- Holds 96 liquid samples while a reader measures their light from above; white, used once.
- Datum: centre of the footprint, on the resting plane.
- Reader nest: footprint 127.76 x 85.48 mm, corners R1.6 to 4.8, flange 2.41 high, ledge at least 1.27. All four corners stay whole.
- Lid: body 122.5 to 124.5 x 80.5 to 82.3 above the flange.
- Wells: 12 x 8, pitch 9, centred; tops at 14.35, at most 0.76 above the deck; undersides at least 1 up. Each takes 250 microlitres with 2.5 mm dry above.
- Adhesive film seals the mouths.
- Stacks on its twin with at most 0.5 mm of shift either way.
- Centrifuge: 667 N spread over the wells, borne by the flange alone.
- Well A1, back left, recognisable by sight; room for a changeable 50 x 4 name.
- Between -20 and 60 °C; wiped with 70% ethanol or dilute bleach.
- 2,000,000 a year.

The centrifuge load shapes the underside. A 1.2 mm deck alone would see over 100 MPa across its 81 mm span, so the cups merge in necks about 1.57 wide, flush with their floors, which take the tension. Webs 0.6 thick at the bottom carry the load from the outer cups to the skirt.

Injection moulding in polystyrene suits the quantity, and its low shrinkage helps to hold the footprint. Every wall is drafted along one pull. The gate sits in a recess in the back flange, so its stub stays inside the footprint.

The wells are 6.8 across and 10.8 deep, which leaves 3.4 mm dry above 250 microlitres. Film seals on flat rims 0.4 above the deck.

For stacking, a step under the ledge lands on the twin's deck, and twelve lugs limit play to 0.3 a side. The step is relieved at both ends to clear the 0.1 high name panel. A1 is marked by a 6 mm clip through skirt and deck only, so the flange keeps its corner.

CAD program (CadQuery, mm):

```python
"""Plate."""

from math import radians, sqrt, tan
import cadquery as cq

WALL = 1.2  # deck, skirt and flange
DRAFT, CORE_DRAFT = 1, 0.5
EDGE_R = 0.3
INSIDE_R, INSIDE_CORNER_R = 0.3, 0.8
BASE_L, BASE_W = 127.76, 85.48
BASE_R = 1.7  # just inside the standard's range
FLANGE_H = 2.41
RECESS_W, RECESS_DEPTH, RECESS_LIFT, RECESS_SLOPE = 8, 0.4, 0.3, 30  # keeps the gate inside the footprint and off the foot
GATE_W, GATE_H, GATE_STUB = 4, 0.8, 0.36  # the stub at the longest that the nipper may leave
HEIGHT = 14.35  # over the rims, ANSI/SLAS 2
BODY_L, BODY_W, BODY_R = 123.4, 81, 1.2  # at the skirt's foot
CLIP = 6  # the clipped corner marks well A1
PANEL_X, PANEL_W, PANEL_L, PANEL_R = 55.6, 5.5, 57, 0.6  # name panel, left blank, from its inner edge out to the deck's edge radius
PANEL_H, PANEL_DRAFT = 0.1, 10
COLUMNS, ROWS, PITCH = 12, 8, 9
MOUTH_D, RIM_D = 6.8, 7.9  # the rim's flat top, 0.5 wide, takes sealing film
RIM_BREAK = 0.05  # the rim's soft outer edge as a chamfer
RIM_H, RIM_DRAFT = 0.4, 2
WELL_DEPTH, FLOOR, FLOOR_R = 10.8, 0.8, 0.3  # 370 microlitres to the brim
CUP_D, WEB_T, BLEND_R = 8, 0.6, 0.75  # at the step's level; the blends leave necks 1.5 wide
CUP_ROOT = 0.2  # gusset under the deck
WEB_LAND, WEB_SLOPE, WEB_R = 0.9, 55, 2.5  # a web starts flush with the step and slopes up to its cup
LONG_SIDE_LUGS, SHORT_SIDE_LUGS, LUG_PITCH = 4, 2, 3 * PITCH
LUG_W, LUG_H, LUG_DRAFT, STACK_PLAY = 1.2, 0.8, 2, 0.3
RELIEF_L, RELIEF_H = PANEL_L + 2, PANEL_H + 0.2


def lean(height, angle):
    """How far a drafted wall moves in over a height."""
    return height * tan(radians(angle))


DECK_Z = HEIGHT - RIM_H
CEILING_Z = DECK_Z - WALL
STEP_Z = FLANGE_H - WALL
FLOOR_Z = HEIGHT - WELL_DEPTH
CUP_Z = FLOOR_Z - FLOOR
SKIRT_H = DECK_Z - FLANGE_H
DECK_L, DECK_W = BODY_L - 2 * lean(SKIRT_H, DRAFT), BODY_W - 2 * lean(SKIRT_H, DRAFT)
SEAT_L, SEAT_W = DECK_L + 2 * STACK_PLAY, DECK_W + 2 * STACK_PLAY  # between the lugs
GATE_Y = BASE_W / 2 - RECESS_DEPTH
GRID_L, GRID_W = (COLUMNS - 1) * PITCH, (ROWS - 1) * PITCH


def flange_plan(inset, radius):
    """The flange's outline with the gate's recess in the middle of the back."""
    return (
        cq.Sketch()
        .rect(BASE_L - 2 * inset, BASE_W - 2 * inset)
        .vertices()
        .fillet(radius)
        .reset()
        .push([(0, BASE_W / 2 - inset - RECESS_DEPTH / 2)])
        .trapezoid(RECESS_W, RECESS_DEPTH, RECESS_SLOPE, angle=180, mode="s")
        .reset()
    )


def skirt_plan(inset, radius):
    """The skirt's outline with its clipped corner."""
    x, y = BODY_L / 2 - inset, BODY_W / 2 - inset
    clip = CLIP - (2 - sqrt(2)) * inset
    return (
        cq.Sketch()
        .polygon([(-x, -y), (x, -y), (x, y), (clip - x, y), (-x, y - clip), (-x, -y)])
        .vertices()
        .fillet(radius)
        .reset()
    )


def foot_relief(end):
    """The shallow arch in the foot under the gate, from inside the back flange out to y = end."""
    foot = RECESS_W / 2 + WALL
    top = foot - RECESS_LIFT / tan(radians(RECESS_SLOPE))
    return (
        cq.Workplane("XZ", origin=(0, end, 0))
        .polyline([(-foot, 0), (foot, 0), (top, RECESS_LIFT), (-top, RECESS_LIFT)])
        .close()
        .extrude(end - SEAT_W / 2)
    )


def core_pockets():
    """The hollows between cups, webs and skirt, open below, with every corner rounded."""
    plan = (
        skirt_plan(WALL + BLEND_R, INSIDE_CORNER_R - BLEND_R)
        .rarray(PITCH, PITCH, COLUMNS, ROWS)
        .circle(CUP_D / 2 + BLEND_R, mode="s")
        .reset()
        .rarray(PITCH, (GRID_W + BODY_W) / 2, COLUMNS, 2)
        .rect(WEB_T + 2 * BLEND_R, (BODY_W - GRID_W) / 2, mode="s")
        .reset()
        .rarray((GRID_L + BODY_L) / 2, PITCH, 2, ROWS)
        .rect((BODY_L - GRID_L) / 2, WEB_T + 2 * BLEND_R, mode="s")
        .reset()
    )
    outlines = [cq.Face.makeFromWires(face.outerWire().offset2D(BLEND_R)[0]) for face in plan]
    return (
        cq.Workplane()
        .add(outlines)
        .extrude(CEILING_Z - STEP_Z, taper=CORE_DRAFT)
        .edges(">Z")
        .chamfer(CUP_ROOT)
        .translate((0, 0, STEP_Z))
    )


def lugs(seat, base, count):
    """Lugs at +X and -X, hanging from z = 0: an upright face, then a ramp that runs out at the foot's inner edge."""
    reach = (base - seat) / 2 - WALL
    length = reach + WALL / 2
    knee = (seat / 2 + lean(LUG_H, LUG_DRAFT), LUG_H)
    ramp = (
        cq.Workplane("XZ")
        .polyline([knee, (seat / 2 + reach, STEP_Z), (seat / 2, STEP_Z)])
        .close()
        .extrude(base, both=True)
    )
    return (
        cq.Workplane(origin=(seat / 2 + length / 2, 0, 0))
        .rarray(LUG_PITCH, LUG_PITCH, 1, count)
        .rect(length, LUG_W)
        .extrude(STEP_Z, taper=LUG_DRAFT)
        .cut(ramp)
        .mirror("YZ", (0, 0, 0), union=True)
        .rotate((0, 0, 0), (1, 0, 0), 180)
    )


def rim():
    """The raised ring round one well, before it is bored."""
    edge = (RIM_D / 2 - lean(RIM_H, RIM_DRAFT), HEIGHT)
    return (
        cq.Workplane("XZ")
        .polyline([(0, DECK_Z), (RIM_D / 2, DECK_Z), edge, (0, HEIGHT)])
        .close()
        .revolve(360, (0, 0, 0), (0, 1, 0))
        .faces(">Z")
        .edges("%CIRCLE")
        .chamfer(RIM_BREAK)
    )


def bore():
    """The inside of one flat-bottom well."""
    edge = (MOUTH_D / 2 - lean(WELL_DEPTH, DRAFT), FLOOR_Z)
    return (
        cq.Workplane("XZ")
        .polyline([(0, FLOOR_Z), edge, (MOUTH_D / 2, HEIGHT), (0, HEIGHT)])
        .close()
        .revolve(360, (0, 0, 0), (0, 1, 0))
        .faces("<Z")
        .edges("%CIRCLE")
        .fillet(FLOOR_R)
    )


# Flange, skirt and deck
skirt = (
    cq.Workplane(origin=(0, 0, FLANGE_H))
    .placeSketch(skirt_plan(0, BODY_R))
    .extrude(SKIRT_H, taper=DRAFT)
)
plate = (
    cq.Workplane()
    .placeSketch(flange_plan(0, BASE_R))
    .extrude(FLANGE_H, taper=DRAFT)
    .union(skirt)
    .faces("|Z and (not <Z)")
    .edges()
    .fillet(EDGE_R)
)

# Stacking recess with its lugs
recess = (
    cq.Workplane()
    .placeSketch(flange_plan(WALL, INSIDE_CORNER_R))
    .extrude(STEP_Z, taper=DRAFT)
)
plate = (
    plate.cut(recess)
    .faces(cq.selectors.NearestToPointSelector((0, 0, STEP_Z)))
    .edges()
    .fillet(INSIDE_R)
    .union(lugs(SEAT_L, BASE_L, SHORT_SIDE_LUGS).translate((0, 0, STEP_Z)))
    .union(
        lugs(SEAT_W, BASE_W, LONG_SIDE_LUGS)
        .rotate((0, 0, 0), (0, 0, 1), 90)
        .translate((0, 0, STEP_Z))
    )
)

# The arch under the gate, and the gate's stub
stub = (
    cq.Workplane(origin=(0, GATE_Y, RECESS_LIFT))
    .rect(GATE_W, 2 * GATE_STUB)
    .extrude(GATE_H, taper=DRAFT)
)
plate = plate.cut(foot_relief(BASE_W / 2)).union(stub)

# Name panel
panel = (
    cq.Workplane(origin=(PANEL_X + PANEL_W / 2, 0, DECK_Z))
    .placeSketch(cq.Sketch().rect(PANEL_W, PANEL_L).vertices("<X").fillet(PANEL_R).reset())
    .extrude(PANEL_H, taper=PANEL_DRAFT)
)
plate = plate.union(panel)

# The step clears the panel of the plate below, either way round
relief = (
    cq.Workplane(origin=(0, 0, STEP_Z))
    .rect(SEAT_L, RELIEF_L)
    .extrude(RELIEF_H, taper=PANEL_DRAFT)
)
plate = plate.cut(relief)

# The room under the wells, and the hollows between them
room = (
    cq.Workplane(origin=(0, 0, STEP_Z))
    .placeSketch(skirt_plan(WALL + WEB_LAND, PITCH / 2))
    .extrude(CUP_Z - STEP_Z, taper=WEB_SLOPE)
)
plate = (
    plate.cut(room)
    .faces(cq.selectors.NearestToPointSelector((0, 0, CUP_Z)))
    .edges()
    .fillet(WEB_R)
    .cut(core_pockets())
)

# Wells
ring, pin = rim().val(), bore().val()
wells = cq.Workplane().rarray(PITCH, PITCH, COLUMNS, ROWS)
plate = plate.union(wells.eachpoint(lambda loc: ring.moved(loc)))
plate = plate.cut(wells.eachpoint(lambda loc: pin.moved(loc)))

result = plate
```
